- Under a boring mill's saddle, a gear slides along a shaft in the bed. Two of these parts hang from the saddle, one on each side of the gear, and carry it in bronze bushes.
- Datum: the gear's axis. The saddle's flat underside is 55 mm above it, and the iron there is at least 14 mm thick.
- The bush is 60 mm outside and 30 mm long, and is pressed in. Its inner end must stand 25 mm from the gear's middle. The gear's 60 mm hub runs against it.
- An oil trough 49 mm wide hangs between the two parts.
- Beside the axis, a bed way stands 69 mm away on one side, and a turning lead screw 71 mm away on the other. The bed is 120 mm below.
- The gear carries up to 98 N m. With a pitch radius of 58.5 mm that is 1,675 N sideways and 610 N downward, shared by the two.
- Make 40 a year.

Each hanger takes half the gear's force: about 840 N sideways and 305 N down, 55 mm below the saddle.

- **Material:** GJL-300, milled from a sawn block. The shape is plain and 40 a year don't justify a pattern.
- **Thickness:** 30 mm, the bush's length, with flat faces. The bush is flush at both ends, so the hub runs on bronze and the oil trough fits between the hangers with 0.5 mm a side.
- **Body:** 80 mm wide, which leaves 10 mm of iron beside and below the 60 mm bore. The lower corners are rounded by 25 mm.
- **Foot:** 116 x 18 mm. It ends 58 mm from the axis, so it clears the way by 11 mm, and the lead screw by more.
- **Screws:** two M8x30 from below, 98 mm apart, reach 12 mm into the saddle. The side force adds 840 x 55 / 98 = 470 N to one of them.
- **Holes:** 9 mm, drilled in a jig. Their 0.5 mm of play lets both bushes settle on the gear's journals before the screws are tightened.

CAD program (build123d, mm):

```python
"""Gear hanger."""

from typing import NamedTuple
from build123d import *

PX, PY, UP = Vector(1, 0, 0), Vector(0, 1, 0), Vector(0, 0, 1)
WAY_Z = (385, 455)
FEED_Z = 400
SADDLE_Z = WAY_Z[1]
HANGER_T = 30
HANGER_FOOT = (116, 18)


def both(half):
    return (-half, half)


def about(middle, width):
    return (middle - width / 2, middle + width / 2)


def length(span):
    return span[1] - span[0]


def place(at, axis=UP, toward=None):
    """The place of a piece whose z lies along axis, and whose x (its keyway) points toward."""
    if toward is None:
        toward = PX if abs(axis.Z) > 0.9 else UP - axis * axis.Z
    return Plane(Vector(at), x_dir=toward, z_dir=axis).location


def at_y(axis, y):
    return Vector(axis[0], y, axis[1])


def at_z(axis, z):
    return Vector(*axis, z)


def block(x, y, z, radius=0, along=Axis.Z):
    (x0, x1), (y0, y1), (z0, z1) = sorted(x), sorted(y), sorted(z)
    solid = Solid.make_box(x1 - x0, y1 - y0, z1 - z0, Plane((x0, y0, z0)))
    return solid.fillet(radius, solid.edges().filter_by(along)) if radius else solid


def round_y(d, axis, span):
    return Solid.make_cylinder(d / 2, abs(length(span)), Plane(at_y(axis, min(span)), z_dir=PY))


def round_z(d, axis, span):
    return Solid.make_cylinder(d / 2, abs(length(span)), Plane(at_z(axis, min(span))))


def outline(points):
    return Face(Wire.make_polygon(points))


def spun(profile):
    """A solid of revolution about z from (radius, z) points."""
    return Solid.revolve(outline([(r, 0, z) for r, z in profile]), 360, Axis.Z)


def turned(start, *steps, bore=0, edge=0):
    """Steps of (diameter, up to z) from z = start, with a chamfer on both ends."""
    profile, z = [], start
    for d, end in steps:
        profile += [(d / 2, z), (d / 2, end)]
        z = end
    if edge:
        first, last = profile[0][0], profile[-1][0]
        profile = [(first - edge, start), (first, start + edge), *profile[1:-1], (last, z - edge), (last - edge, z)]
    return spun([(bore / 2, start), *profile, (bore / 2, z)])


def join(*solids):
    add(list(solids))


def cut(*solids):
    add(list(solids), mode=Mode.SUBTRACT)


CLEARANCE = {4: 4.5, 5: 5.5, 6: 6.6, 8: 9, 10: 11, 12: 13.5, 16: 17.5, 24: 26}
COUNTERBORE = {4: 8, 5: 10, 6: 11, 8: 15, 10: 18, 12: 20, 16: 26, 24: 40}


class Screws(NamedTuple):
    """A set of like screws: seats lie under the heads, way is where the shanks point, grip is what they clamp."""
    d: int
    long: int
    way: Vector
    seats: list
    grip: float
    sunk: float = 0
    button: bool = False
    headless: bool = False

    def holes(self, series=CLEARANCE):
        steps = [(COUNTERBORE[self.d], 0)] if self.sunk else []
        hole = turned(-self.sunk, *steps, (series[self.d], self.grip))
        return [place(seat, self.way) * hole for seat in self.seats]

    def taps(self):
        hole = round_z(self.d, (0, 0), (self.grip, self.long + self.d / 2))
        return [place(seat, self.way) * hole for seat in self.seats]

    def only(self, *indices):
        return self._replace(seats=[self.seats[k] for k in indices])

    def at(self, *places):
        """The same set on copies of its piece, which all face one way."""
        way = (places[0] * Pos(self.way)).position - places[0].position
        return self._replace(way=way, seats=[(p * Pos(Vector(seat))).position for p in places for seat in self.seats])


def grid(xs, ys, zs):
    return [(x, y, z) for x in xs for y in ys for z in zs]


HANGER_SCREWS = Screws(8, 30, UP, grid(both(49), [0], [SADDLE_Z - FEED_Z - HANGER_FOOT[1]]), HANGER_FOOT[1])

y, top, (wide, foot) = about(0, HANGER_T), SADDLE_Z - FEED_Z, HANGER_FOOT
with BuildPart() as hanger:
    join(block(both(40), y, (-40, top)))
    fillet(hanger.edges().filter_by(Axis.Y).group_by(Axis.Z)[0], 25)
    join(block(about(0, wide), y, (top - foot, top)))
    cut(round_y(60, (0, 0), both(HANGER_T)), *HANGER_SCREWS.holes())

result = hanger.part
```
